Two identical brackets, 4,000 a year, join plastic handles to a pressure pot's lid, 296 mm in outside diameter, and the right-hand one also carries the lid's lock. From the lid's axis and the height of the lock's 6 mm shaft, which runs front to back 162 mm out, the handle's two M5 bosses rest 12.5 mm up, 172 mm out and 9 mm either side of the middle; a bolt slides on a face 30 mm behind the middle, a block sits on a face 30 mm in front, and a 6 mm pin from behind meets an M3 screw from the front at 182 mm out and 1.5 mm up. Someone may lift the whole machine by these handles, 90 N each at 195 mm out; a spring pushes 24 N against the inside of the rear face, the lid reaches 140 °C, and another handle passes 11 mm below the shaft.

The lock needs two parallel faces 60 mm apart and the handle needs a flat seat above them. One channel of 2 mm 304, open below, gives all three. It is laser cut and folded twice, with 2 mm inside radii.

The sides hang to 7 mm below the shaft, 4 mm clear of the handle underneath. Lifting bends the joint at the lid with 90 N × 47 mm = 4.2 N·m; the 19.5 mm high channel sees about 10 MPa.

The shaft runs in 6.2 mm holes in both sides, so the sheet itself is the bearing for a slow hand movement. The rear side has another 6.2 mm hole for the pin, the front a 3.4 mm hole for its screw. All are cut in the flat, clear of the bends. The inner end follows the lid's curve for welding. The left bracket keeps the lock's holes unused, which saves a second part.

CAD program (build123d, mm):

```python
"""Lid bracket."""

from math import sqrt
from build123d import *

CUT = Mode.SUBTRACT
SHEET = 2
LID_BRACKET = dict(half=30, web=12.5, tip=-7, arc=147.8, end=189, screws=[(172, -9), (172, 9)])
LOCK_X = 162
SHAFT_HOLE = 6.2
CHEEK = LID_BRACKET["half"]
BLOCK_SCREW = (20, 1.5)


def slab(x0, x1, y0, y1, z0, z1):
    return Solid.make_box(x1 - x0, y1 - y0, z1 - z0, Plane((x0, y0, z0)))


def channel(half, web, tip, arc, end, screws):
    """A U of sheet whose end follows the vessel; the outside of its web lies at the height web."""
    way = 1 if tip > web else -1
    with BuildPart() as p:
        with BuildSketch(Plane.YZ.offset(sqrt(arc**2 - (half - 2 * SHEET) ** 2))):
            for inset, mode in ((0, Mode.ADD), (SHEET, CUT)):
                with Locations((0, web + way * (inset + 30))):
                    RectangleRounded(2 * (half - inset), 60, 2 * SHEET - inset, mode=mode)
        extrude(amount=100)
        add(slab(0, end, -half, half, min(web, tip), max(web, tip)), mode=Mode.INTERSECT)
        Cylinder(arc, 100, mode=CUT)
        with Locations(*screws):
            Cylinder(2.75, 100, mode=CUT)
    return p.part


with BuildPart() as p:
    add(channel(**LID_BRACKET))
    with Locations((LOCK_X, 0, 0)):
        Cylinder(SHAFT_HOLE / 2, 3 * CHEEK, rotation=(90, 0, 0), mode=CUT)
    for y, d in ((-CHEEK, 3.4), (CHEEK, SHAFT_HOLE)):  # for the block's screw and the guide pin
        with Locations((LOCK_X + BLOCK_SCREW[0], y, BLOCK_SCREW[1])):
            Cylinder(d / 2, 3 * SHEET, rotation=(90, 0, 0), mode=CUT)

result = p.part
```
